This axle carries torque from a toy's gearbox to its wheel. Measure x from the inner end.

- x = 0 to 9: the gear, pressed on at the bench. Its bore is 3.94 mm with two flats 2.94 mm apart. Its hub runs in a rib of the case at x = 1.1 to 2.5, which carries this end of the axle and stops the gear from moving inward.
- x = 9.7 to 12.7: another gear's teeth pass 2.65 mm from the centre line.
- x = 16.9 to 18.3: the case wall, with a 4.2 mm bearing hole, split along the axle.
- x = 19 to 27: the wheel. Its bore is 3.97 mm with flats 2.97 mm apart at the tightest point.

A child pushes the wheel on and pulls it off at about 30 N, and the axle must stay in the case. Driving torque reaches 85 N·mm, or 300 N·mm when someone forces the wheel round. The weight on it is at most 3 N. We're a moulding shop, two-half moulds only, and need 100,000 a year.

Both bores want a 4 mm shaft with flats 3 mm apart, so that is the section at each end. The flats stop at x = 9 and start again at 19. The round part between them makes a shoulder for the gear and another for the wheel, and runs in the wall with 0.2 mm of play.

Pulling the wheel would draw the axle out, so a collar 6.4 mm across and 1.2 mm thick sits 0.2 mm inside the wall. It is well clear of the passing gear. The split case lets it drop in. Pushing the wheel on presses the shoulder at x = 9 against the gear, and the gear against its rib.

I mould it in acetal, which slides well in the bearing. Parted along its axis, it releases flats and collar without side cores. Treated as a 4 × 3 mm ellipse, the section sees 12 MPa of shear in driving and 42 MPa when forced. The second figure is close to yield, so this needs an early test.

CAD program (CadQuery, mm):

```python
"""Axle. Along x from its inner end: flats for the output gear, a collar, the journal, flats for the wheel."""

import cadquery as cq

LEAD_IN = 0.3
PLAY = 0.2  # of a running fit between moulded pieces
WHEEL_WIDTH = 8
WHEEL_X = 47.7
AXLE_D = 4
AXLE_FLATS = 3
AXLE_END = 57.5
AXLE_COLLAR = (6.4, 1.2)  # across, thick
OUTPUT_FACE = 6  # the last stage bears a wheel that is forced round against its motor
OUTPUT_X = 27.7
JOURNAL = (6.6, 3)  # the output gear's hub: across, long
DRIVE_WALL = 1.4
DRIVE_OUT = 43
AXLE_X = OUTPUT_X - JOURNAL[1]

length, gear_end = AXLE_END - AXLE_X, OUTPUT_X + OUTPUT_FACE - AXLE_X
wheel_start, collar = WHEEL_X - WHEEL_WIDTH / 2 - AXLE_X, DRIVE_OUT - DRIVE_WALL - PLAY - AXLE_X

axle = cq.Workplane("YZ").circle(AXLE_D / 2).extrude(length)
axle = axle.union(
    cq.Workplane("YZ").workplane(offset=collar).circle(AXLE_COLLAR[0] / 2).extrude(-AXLE_COLLAR[1])
)
for x0, x1 in ((0, gear_end), (wheel_start, length)):
    axle = axle.cut(
        cq.Workplane("XY")
        .pushPoints([((x0 + x1) / 2, 0, way * AXLE_D / 2) for way in (1, -1)])
        .box(x1 - x0, AXLE_D, AXLE_D - AXLE_FLATS)
    )
axle = axle.faces("<X or >X").edges().chamfer(LEAD_IN)

result = axle
```
